Needed: the back and fingers of a toy robot's left hand, half closed, with four fingers. A separate thumb piece covers the palm. Sizes are in mm from the centre of the forearm's end face; the back of the hand faces left.

- Wrist: the forearm's two shells close round it. The end wall is 2.2 thick with a 10.2 bore; above it is a space 27 across and 12 high. The hand turns endlessly and holds by friction.
- Thumb piece: it meets this part on the upright fore-and-aft plane through the wrist's axis, from 13.4 behind to 6.2 ahead and from 2.8 to 20 below. At the thumb's root, from 2.8 to 7.6 below, it reaches 13.4 ahead. Its screw, 2.6 × 10, sits 3 behind and 12 below, with the head 3.5 from the plane. Round the screw is a socket, 4.7 across and 1.5 deep.
- Load: 70 N on the palm, 11 below the wrist.
- The fingers must not end in sharp points.
- 100,000 a year.

The hand is a hollow half palm with fingers and wrist pin in one ABS moulding. The fingers curl towards the palm without turning back, so the mould can open straight across it.

The wrist pin is 10 mm thick with a 15.5 mm flange. Between flange and wall a 1.5 mm rubber ring is squeezed to 1.15 mm and holds the hand where it is set. A slot from each side thins the pin to a 2 mm web in the middle. With 70 N on the palm, 12 mm below the wall's middle, it sees 0.85 N m, or about 14 MPa.

A solid pad, 14 mm wide, and two 1.3 mm ribs below it carry that moment into the back of the hand, at an estimated 37 MPa, still to be tested.

The fingers are 6 mm wide and 4.2 mm thick, with rounded edges and ends, at a pitch of 7 mm. The outer two are 12% shorter. A boss with a 4.6 mm spigot takes the thumb's screw.

The model, in FreeCAD:

```python
"""Left hand."""

import FreeCAD as App
import Part
from FreeCAD import Vector
import math

WALL, DRAFT, PIN_DRAFT = 2.2, 1.2, 0.6
RIB_T = 1.3
PAST = 0.6  # outer bodies run this far past the seam before they are trimmed
FRONT = Vector(0, 1, 0)
OUT = Vector(1, 0, 0)
IN = Vector(-1, 0, 0)
PILOT_D = 2.05
PILOT_DEEP = 18.5
BOSS_D, SPIGOT_D, SPIGOT_H = 5.4, 4.6, 1.5
PALM = [(-22, 14.3, 13, 4), (-11, 14.5, 14, 3.8), (-0.1, 13.5, 13, 3.2)]
FINGER = [(9.5, -21.5), (7.5, -28), (0.5, -35.5), (-10, -39), (-20.5, -40)]
FINGER_SHORT = 0.88  # the outer two fingers end at this share of the curve
FINGER_W, FINGER_T, FINGER_PITCH, FINGER_GROOVE_D = 6, 4.2, 7, 3.2
KNUCKLES, KNUCKLE_WEB = (13.9, -22, -15, 10), [(0, -21, 0), (0, -21.95, 0), (9.7, -23.2, 0), (9.7, -21, 0)]  # half width, bottom, top, height
KNUCKLE_GROOVE = (-14.6, -13.8)
HAND_SCREW = (-3, -12)
STEM_D = 10
STEM_FLANGE_D = 15.5
RING_GAP = 1.15
WRIST_SLOTS = [(-1.2, 1.2)]
PALM_PAD_Y, PALM_PAD_Z, PALM_RIB_Y, PALM_RIB_Z = 7, -3.6, 3, -10.5  # a pad and two ribs carry the wrist's stem into the back of the hand


def tan(degrees):
    return math.tan(math.radians(degrees))


def spot(way, u, z, h=0):
    return way * h + (Vector(u, 0, z) if way.y else Vector(0, u, z))


def oblong(u0, u1, z0, z1, radius=0):
    return [(u0, z0, radius), (u1, z0, radius), (u1, z1, radius), (u0, z1, radius)]


def ring(points, radii):
    """A closed wire through the points, each corner rounded by its radius."""
    stops = []
    for a, b, c, radius in zip(points[-1:] + points, points, points[1:] + points[:1], radii):
        if not radius:
            stops.append((b,))
            continue
        back, on = (a - b).normalize(), (c - b).normalize()
        half = back.getAngle(on) / 2
        run = min(radius / math.tan(half), 0.49 * (a - b).Length, 0.49 * (c - b).Length)
        rise = run * math.tan(half) * (1 / math.sin(half) - 1)
        stops.append((b + back * run, b + (back + on).normalize() * rise, b + on * run))
    edges = []
    for stop, after in zip(stops, stops[1:] + stops[:1]):
        if len(stop) > 1:
            edges.append(Part.Arc(*stop).toShape())
        edges.append(Part.LineSegment(stop[-1], after[0]).toShape())
    return Part.Wire(edges)


def grown(corners, by):
    """The outline (u, v, radius) with each side moved outward."""
    around = list(zip(corners[-1:] + corners, corners, corners[1:] + corners[:1]))
    turn, out = math.copysign(1, sum(b[0] * c[1] - c[0] * b[1] for _, b, c in around)), []
    for a, b, c in around:
        m, n = (Vector(q[1] - p[1], p[0] - q[0], 0).normalize() * turn for p, q in ((a, b), (b, c)))
        shift = (m + n) * (by / (1 + m.dot(n)))
        out.append((b[0] + shift.x, b[1] + shift.y, b[2] and max(b[2] + by * math.copysign(1, m.cross(n).z * turn), 0.3)))
    return out


def prism(way, corners, low, high, draft=DRAFT, true_at=None):
    """A drafted extrusion from h = low to high. It narrows along the pull; with a negative draft it widens."""
    ends = [(h, grown(corners, -(h - (low if true_at is None else true_at)) * tan(draft))) for h in (low, high)]
    return Part.makeLoft([ring([spot(way, u, z, h) for u, z, _ in end], [c[2] for c in end]) for h, end in ends], True, True)


def spun(profile, at, along, across):
    """The profile (radius, height) turned about an axis."""
    points = [at + across * r + along * h for r, h in profile]
    return Part.Face(Part.makePolygon(points + points[:1])).revolve(at, along, 360)


def turned(way, u, z, profile):
    return spun(profile, spot(way, u, z), way, spot(way, 0.6, 0.8))


def post(way, u, z, d, low, high, draft=PIN_DRAFT):
    """A round prism, d across at its low end."""
    return turned(way, u, z, [(0, low), (d / 2, low), (d / 2 - (high - low) * tan(draft), high), (0, high)])


def running(steps):
    """The running total of the steps, from 0."""
    run = [0]
    for step in steps:
        run.append(run[-1] + step)
    return run


def spline(points, **ends):
    curve = Part.BSplineCurve()
    curve.interpolate(Points=points, **ends)
    return curve


def even_spline(points, first, last):
    """A cubic spline that meets the points at parameters 0, 1, 2 and so on, with these derivatives at its ends."""
    n, ratios, parts = len(points) - 1, [0], [first]
    for a, c in zip(points, points[2:]):
        ratios.append(1 / (4 - ratios[-1]))
        parts.append(((c - a) * 3 - parts[-1]) * ratios[-1])
    slopes = [last]
    for ratio, part in zip(ratios[::-1], parts[::-1]):
        slopes.append(part - slopes[-1] * ratio)
    slopes = slopes[::-1]
    before = [p - m * (1 / 3) for p, m in zip(points, slopes)]
    after = [p + m * (1 / 3) for p, m in zip(points, slopes)]
    poles = [points[0], after[0], *(after[k] * 2 - before[k + 1] for k in range(1, n)), before[n], points[n]]
    curve = Part.BSplineCurve()
    curve.buildFromPolesMultsKnots(poles, [4] + [1] * (n - 1) + [4], [float(k) for k in range(n + 1)], False, 3)
    return curve


def section(way, z, u0, u1, high, fullness, lean, tilt):
    """Half an outline across z: fullness 2 is an ellipse, 4 nearly square. Its sides lean in by the draft."""
    middle, half, turns = (u0 + u1) / 2, (u1 - u0) / 2, [k * math.pi / 280 for k in range(281)]
    rises = [abs(math.sin(t)) ** (2 / fullness) if 0 < k < 280 else 0 for k, t in enumerate(turns)]
    lean = min(lean * high, 0.6 * half)
    fine = [(middle + (half - lean * r) * math.copysign(abs(math.cos(t)) ** (2 / fullness), math.cos(t)), (high + PAST) * r - PAST) for t, r in zip(turns, rises)]
    run = running(math.dist(p, q) for p, q in zip(fine, fine[1:]))
    flat = [fine[0]]
    for k in range(1, 14):
        s = run[-1] * k / 14
        i = sum(r <= s for r in run) - 1
        share = (s - run[i]) / (run[i + 1] - run[i])
        flat.append([p + (q - p) * share for p, q in zip(fine[i], fine[i + 1])])
    flat.append(fine[-1])
    points = [spot(way, u, z + tilt * h, h) for u, h in flat]
    ends = [spot(way, -lean, tilt * up * high, up * high).normalize() * (run[-1] / 14) for up in (1, -1)]
    return Part.Wire([even_spline(points, *ends).toShape(), Part.LineSegment(points[-1], points[0]).toShape()])


def closed(row, next_row, depth, dome):
    """Rows that close an end over depth, as a dome or as a flat face with an edge of that radius."""
    rows = []
    for f in (0.12, 0.2, 0.3, 0.4, 0.5, 0.6, 0.7, 0.8, 0.87, 0.93, 0.97, 0.99, 1):
        rise, (part, edge) = depth * (1 - math.sqrt(1 - f * f)), (f, 0) if dome else (1, abs(depth) * (1 - f))
        _, u0, u1, high, fullness = row if dome else (a + (b - a) * rise / (next_row[0] - row[0]) for a, b in zip(row, next_row))
        middle = (u0 + u1) / 2
        rows.append((row[0] + rise, middle + (u0 - middle) * part + edge, middle + (u1 - middle) * part - edge, high * part - edge, fullness))
    return rows


def evenly(rows, count):
    """Rows at even steps on curves that pass through the given ones without overshoot."""
    steps = [math.hypot(b[0] - a[0], max(abs(q - p) for p, q in zip(a[1:4], b[1:4]))) for a, b in zip(rows, rows[1:])]
    rates = [[(q - p) / step for p, q in zip(a, b)] for a, b, step in zip(rows, rows[1:], steps)]
    slopes = [rates[0], *([2 * p * q / (p + q) if p * q > 0 else 0 for p, q in zip(a, b)] for a, b in zip(rates, rates[1:])), rates[-1]]
    run, out = running(steps), []
    for s in (run[-1] * i / (count - 1) for i in range(count)):
        k = min(sum(r <= s for r in run), len(steps)) - 1
        t, step = (s - run[k]) / steps[k], steps[k]
        out.append([(1 + 2 * t) * (1 - t) ** 2 * a + t * (1 - t) ** 2 * step * p + t * t * (3 - 2 * t) * b + t * t * (t - 1) * step * q
                    for a, b, p, q in zip(rows[k], rows[k + 1], slopes[k], slopes[k + 1])])
    return out


def flow(way, rows, inset, bottom, top, count=24):
    """A smooth half body through rows (z, u0, u1, height, fullness). bottom, top: (depth, is it a dome)."""
    def moved(k, i):
        a, b = rows[max(k - 1, 0)], rows[min(k + 1, len(rows) - 1)]
        return rows[k][i] + inset * math.hypot(1, (b[i] - a[i]) / (b[0] - a[0])) * (1 if i == 1 else -1)

    laid = [(row[0], moved(k, 1), moved(k, 2), moved(k, 3), row[4]) for k, row in enumerate(rows)]
    low = closed((laid[0][0] + inset, *laid[0][1:]), laid[1], max(bottom[0] - inset, 1), bottom[1])
    high = closed((laid[-1][0] - inset, *laid[-1][1:]), laid[-2], -max(top[0] - inset, 1), top[1])
    laid, wires = evenly([*low, *laid[1:-1], *high[::-1]], count), []
    laid[1:-1] = [[(p + 2 * q + r) / 4 for p, q, r in zip(*three)] for three in zip(laid, laid[1:], laid[2:])]  # faired
    for k, row in enumerate(laid):
        a, b = laid[max(k - 1, 0)], laid[min(k + 1, count - 1)]
        steep = min(math.hypot(1, max(abs(b[1] - a[1]), abs(b[2] - a[2])) / (b[0] - a[0])), 4)
        wires.append(section(way, *row, tan(DRAFT) * steep, tan(DRAFT) * (1 - 2 * k / (count - 1))))
    return Part.makeLoft(wires, True, False, False, 8)


def pilot(way, u, z):
    return post(way, u, z, PILOT_D + 0.02, -1, PILOT_DEEP)


def screw_boss(way, u, z):
    """A boss that stands on the inside of a shell, with its pilot hole."""
    return post(way, u, z, BOSS_D, -1, 60, -PIN_DRAFT).cut(pilot(way, u, z))


def spigot(way, u, z, h=0):
    """The end of a screw boss, which locates in the other half."""
    end = h - SPIGOT_H + 0.1
    return turned(way, u, z, [(PILOT_D / 2 + 0.1, h), (PILOT_D / 2 + 0.3, end), (SPIGOT_D / 2 - 0.3, end), (SPIGOT_D / 2, end + 0.3), (SPIGOT_D / 2, h)])


def place(spine, t):
    """The point and the direction at this share of the spine's length."""
    point, direction = spine.getD1(spine.parameterAtDistance(t * spine.length(), spine.FirstParameter))
    return point, direction.normalize()


def beside(spine, by, places):
    points = []
    for t in places:
        point, direction = place(spine, t)
        points.append(point + Vector(direction.z, 0, -direction.x) * by)
    return points


def digit(path, y, share=1, thick=FINGER_T):
    """A finger along the path (x, z), its ends and edges rounded."""
    spine = spline([Vector(x, y - FINGER_W / 2, z) for x, z in path])
    inner, outer = (beside(spine, by, [share * k / 10 for k in range(11)]) for by in (thick / 2, -thick / 2))
    (root, root_way), (tip, tip_way) = place(spine, 0), place(spine, share)
    outline = [spline(inner, InitialTangent=root_way, FinalTangent=tip_way),
               Part.Arc(inner[-1], tip + tip_way * (thick / 2), outer[-1]),
               spline(outer, InitialTangent=root_way, FinalTangent=tip_way),
               Part.Arc(inner[0], root - root_way * (thick / 2), outer[0])]
    finger = Part.Face(Part.Wire([curve.toShape() for curve in outline])).extrude(FRONT * FINGER_W)
    rims = [e for e in finger.Edges if abs(e.Vertexes[0].Y - e.Vertexes[-1].Y) < 1e-4]
    return finger.makeFillet(FINGER_T * 0.47, rims)


def digit_groove(path, y):
    """The hollow along a finger's inner side, open at its tip."""
    spine = spline([Vector(x, y, z) for x, z in path])
    points = beside(spine, FINGER_T / 2 + 0.2, (0.1, 0.25, 0.4, 0.55, 0.7, 0.85, 1))
    line = spline([*points, points[-1] + place(spine, 1)[1] * FINGER_T])
    circle = Part.makeCircle(FINGER_GROOVE_D / 2, *place(line, 0))
    return Part.Wire([line.toShape()]).makePipeShell([Part.Wire([circle])], True, False)


def palm_skin(inset):
    return flow(OUT, [(z, -w, w, high, n) for z, w, high, n in PALM], inset, (4, False), (2, False), 20)


def stem(d, slots, low, wall_top, top):
    """The pin and flange on which the hand turns; a friction ring lies between the flange and the wall at wall_top."""
    pin, flange, under = d / 2, (d + STEM_FLANGE_D - STEM_D) / 2, wall_top + RING_GAP
    body = spun([(0, low), (pin, low + 0.1), (pin, under), (flange, under + 0.1), (flange, under + 1.7), (pin, under + 1.9), (pin, top - 0.6), (pin - 0.4, top - 0.2), (0, top)],
                Vector(0, 0, 0), Vector(0, 0, 1), FRONT)
    return body.cut([prism(way, oblong(*slot, low + 1.8, top - 1.6, 0.8), 1, flange + 1, draft=-DRAFT) for slot in slots for way in (OUT, IN)])


def make_right_hand():
    wide, bottom, top, high = KNUCKLES
    outlines = [oblong(-PALM_PAD_Y, PALM_PAD_Y, PALM_PAD_Z, 0), *(oblong(y - RIB_T / 2, y + RIB_T / 2, PALM_RIB_Z, -1) for y in (-PALM_RIB_Y, PALM_RIB_Y))]
    ribs = [prism(OUT, outline, -1, 20, draft=-PIN_DRAFT, true_at=0) for outline in outlines]
    hand = palm_skin(0).cut(Part.makeBox(500, 1000, 1000, Vector(-500, -500, -500)))
    hand = hand.cut(prism(OUT, oblong(-20, 20, *KNUCKLE_GROOVE), 1, 20, draft=-PIN_DRAFT).cut(palm_skin(0.5)))
    hand = hand.fuse([prism(OUT, oblong(-wide, wide, bottom, top, 0.5), 0, high), prism(FRONT, KNUCKLE_WEB, 0.6 - wide, wide - 0.6, draft=0)])
    hand = hand.fuse([digit(FINGER, k * FINGER_PITCH, FINGER_SHORT if abs(k) > 1 else 1) for k in (-1.5, -0.5, 0.5, 1.5)])
    hand = hand.cut([digit_groove(FINGER, k * FINGER_PITCH) for k in (-1.5, -0.5, 0.5, 1.5)])
    hand = hand.cut(palm_skin(WALL).cut([screw_boss(OUT, *HAND_SCREW), *ribs]))
    hand = hand.fuse(stem(STEM_D, WRIST_SLOTS, -WALL + 0.2, WALL, 7.5))
    hand = hand.fuse(spigot(OUT, *HAND_SCREW))
    return hand.removeSplitter()


piece = make_right_hand()

result = piece.mirror(Vector(0, 0, 0), Vector(1, 0, 0))
Part.show(result)
```
